If a handle's lever sinks while it is swung aside, the back of its arm lands on the painted edge of the housing. This part must take the touch there, on the upper half of the arm.

Datum: the handle's shaft axis at the door's outer face, y up, z outward, lever folded. The arm's back is a ribbed casting, 36.2 wide, with its rear edges at z 14.5. A post 7 mm square, its corners rounded to 1.5, stands back from it at y -40, ending at z 9.1, and takes an M4 screw with a washer 12 across. Two hinge cheeks also stand back from the arm. Their outer faces are at x ±12.25, and they run out into the arm at y -23.5.

It sees sun at the edges, rain and -30 to +80 °C. The yearly need is 20,000.

It has to slide on powder coat without cutting it and still stay in shape on an open, ribbed back. Unfilled polyamide does both, and moulds in one simple pull.

The plate is 2 mm thick and as wide as the arm, from y -62 to -4, with its rear edges rounded so that it slides on the paint. A gap 25.3 wide clears the hinge cheeks by 0.4 each side and leaves two prongs beside them, so the arm's edges are covered nearly to the hinge.

One screw has to hold it without letting it turn. A square collar, 11 mm outside with a 7.4 hole, fits over the square post and keys the plate. The collar ends level with the post at z 9.1, so the washer keeps the part on while the screw tightens on metal and doesn't crush the plastic. A small fillet joins collar and plate.

The model, in FreeCAD:

```python
"""Scratch guard."""

import math

import FreeCAD as App
import Part
from FreeCAD import Vector

DRAFT = 1
COAT_PLAY = 0.2
PIN_Y = 4.5
LEVER_W = 36.2
BACK = 14.5
CHEEK_X = 9.75
CHEEK_W = 5
GUSSET_L = 28
RIBS_Y = (-40, -61, -82)
GUARD_Y, GUARD_T, GUARD_COLLAR = (-62, -4), 2, 11  # plastic plate on the lever's back, which meets the housing's edge first
SLIDE_T = 5
POSTS_Y = (-151, -104.5, RIBS_Y[0])
POST = 7
SLIDE_FRONT = BACK - COAT_PLAY
SLIDE_BACK = SLIDE_FRONT - SLIDE_T
POST_END = SLIDE_BACK - COAT_PLAY

low, high = GUARD_Y
side = LEVER_W / 2
notch_x = (2 * CHEEK_X + CHEEK_W + 0.8) / 2
notch_y = PIN_Y - GUSSET_L - 1


def outline(points, radius, inset, z):
    """Wire at height z: counterclockwise, square-cornered points, rounded, then moved inwards by inset."""
    corners = [Vector(x, y, z) for x, y in points]
    arcs = []
    for i, corner in enumerate(corners):
        before = (corner - corners[i - 1]).normalize()
        after = (corners(i + 1) if callable(corners) else corners[(i + 1) % len(corners)]) - corner
        after.normalize()
        centre = corner + (after - before) * radius
        r = radius - inset if before.cross(after).z > 0 else radius + inset
        middle = centre + (before - after).normalize() * r
        arcs.append(Part.Arc(centre - after * r, middle, centre + before * r))
    edges = []
    for i, arc in enumerate(arcs):
        edges.append(Part.LineSegment(arcs[i - 1].EndPoint, arc.StartPoint).toShape())
        edges.append(arc.toShape())
    return Part.Wire(edges)


def drafted(points, radius, start, end, draft):
    """Solid from height start to height end, narrowing by the draft angle."""
    inset = abs(end - start) * math.tan(math.radians(draft))
    return Part.makeLoft(
        [outline(points, radius, 0, start), outline(points, radius, inset, end)], True, True
    )


def square(size):
    """Corners of a square around the post."""
    h = size / 2
    y = POSTS_Y[2]
    return [(-h, y - h), (h, y - h), (h, y + h), (-h, y + h)]


# plate, notched for the cheeks
plan = [
    (-side, low), (side, low), (side, high), (notch_x, high),
    (notch_x, notch_y), (-notch_x, notch_y), (-notch_x, high), (-side, high),
]
guard = drafted(plan, 1.5, BACK, BACK - GUARD_T, DRAFT)
guard = guard.makeFillet(0.8, [e for e in guard.Edges if e.BoundBox.ZMax < BACK - GUARD_T + 0.1])

# collar around the post
collar = drafted(square(GUARD_COLLAR), 3, BACK - GUARD_T, POST_END, DRAFT)
guard = guard.fuse(collar)
collar_root = [
    e for e in guard.Edges
    if e.BoundBox.ZMin > BACK - GUARD_T - 0.1
    and e.BoundBox.ZMax < BACK - GUARD_T + 0.1
    and e.BoundBox.XMin > -GUARD_COLLAR
    and e.BoundBox.XMax < GUARD_COLLAR
    and e.BoundBox.YMin > POSTS_Y[2] - GUARD_COLLAR
    and e.BoundBox.YMax < POSTS_Y[2] + GUARD_COLLAR
]
guard = guard.makeFillet(0.6, collar_root)

# post hole
hole = drafted(square(POST + 0.4), 1.5, POST_END, BACK, 0.5)

result = guard.cut(hole)
Part.show(result)
```
